Each door of a cleanroom air shower shuts against an upright strip on either jamb. This part is that strip.

- Datum: the corner where the jamb's flat face meets the post's front.
- The door's rubber seal presses on a plane 45 mm behind the front. Its crown runs 11 mm out from the jamb's face.
- The chamber's upper and lower wall panels begin 62 mm behind the front, the nozzle panel between them 162 mm. All stand 15 mm out from the jamb. The strip should be level with them.
- Floor and ceiling are 1880 mm apart.
- Someone may push the shut door with 300 N at its free edge.
- Filtered air passes over it, and it is wiped with 70% isopropanol, so it must have no open groove.
- Needed: 1200 a year.

A square tube, 15 x 15 x 0.8 mm in stainless 304, sawn to length, needs no other shaping. Its 15 mm side brings it level with the wall panels. Set 45 mm back, it ends at 60 and leaves 2 mm to the upper and lower panels.

The seal's crown, 11 mm out, lands on the flat of the tube, since the corners are rounded by only 1.6 mm. A folded angle would also give a face, but would leave a groove behind it for dust. A solid bar would weigh 3.3 kg against the tube's 0.65.

The tube lies against the jamb over its whole length and can be welded there, so the 300 N goes straight into the post and the tube does not have to span. It is cut to 1879.5 mm, which leaves 0.5 mm of play to slip it in between floor and ceiling.

By itself the tube would leave open grooves. Its rounded corners leave one 1.6 mm deep along the jamb on each side, and its sawn ends are open, with a 0.5 mm slit under the ceiling. After welding, and before the panels go in, both long joints and both ends are therefore closed with a smooth bead of neutral-cure silicone sealant. The bead is flush at the back, for the panels, and at the front, for the door's seal. At the front it also fills the space that the rounded edges of floor and ceiling, 5 and 3 mm in radius, leave at the tube's ends.

The 2 mm gap to the upper and lower panels would be a groove 15 mm deep. A 3 mm silicone cord is pressed into it, to just under the panels' face, and pulls out when a panel has to come off. Sealant and cord both stand wiping with isopropanol.

The model, in CadQuery:

```python
"""Jamb stop, upright along z.

The origin is the middle of its lower end, on the floor: 7.5 mm out from the jamb's face and 52.5 mm behind the post's front.
"""

import cadquery as cq

HEIGHT = 2100
ROOF_H = 140
BASE_H = 55
CEILING_DROP = 25  # below the headers
JAMB_STOP, JAMB_STOP_WALL = 15, 0.8
ROOF_BASE = HEIGHT - ROOF_H
CEILING = ROOF_BASE - CEILING_DROP
CEILING_PLAY = 0.5  # to the jambs and their stops
JAMB_STOP_L = CEILING - BASE_H - CEILING_PLAY

bore = (
    cq.Workplane("XY")
    .rect(JAMB_STOP - 2 * JAMB_STOP_WALL, JAMB_STOP - 2 * JAMB_STOP_WALL)
    .extrude(JAMB_STOP_L)
    .edges("|Z")
    .fillet(JAMB_STOP_WALL)
)

result = (
    cq.Workplane("XY")
    .rect(JAMB_STOP, JAMB_STOP)
    .extrude(JAMB_STOP_L)
    .edges("|Z")
    .fillet(2 * JAMB_STOP_WALL)  # the grooves that this leaves along the jamb are filled with sealant, as are the ends
    .cut(bore)
)
```
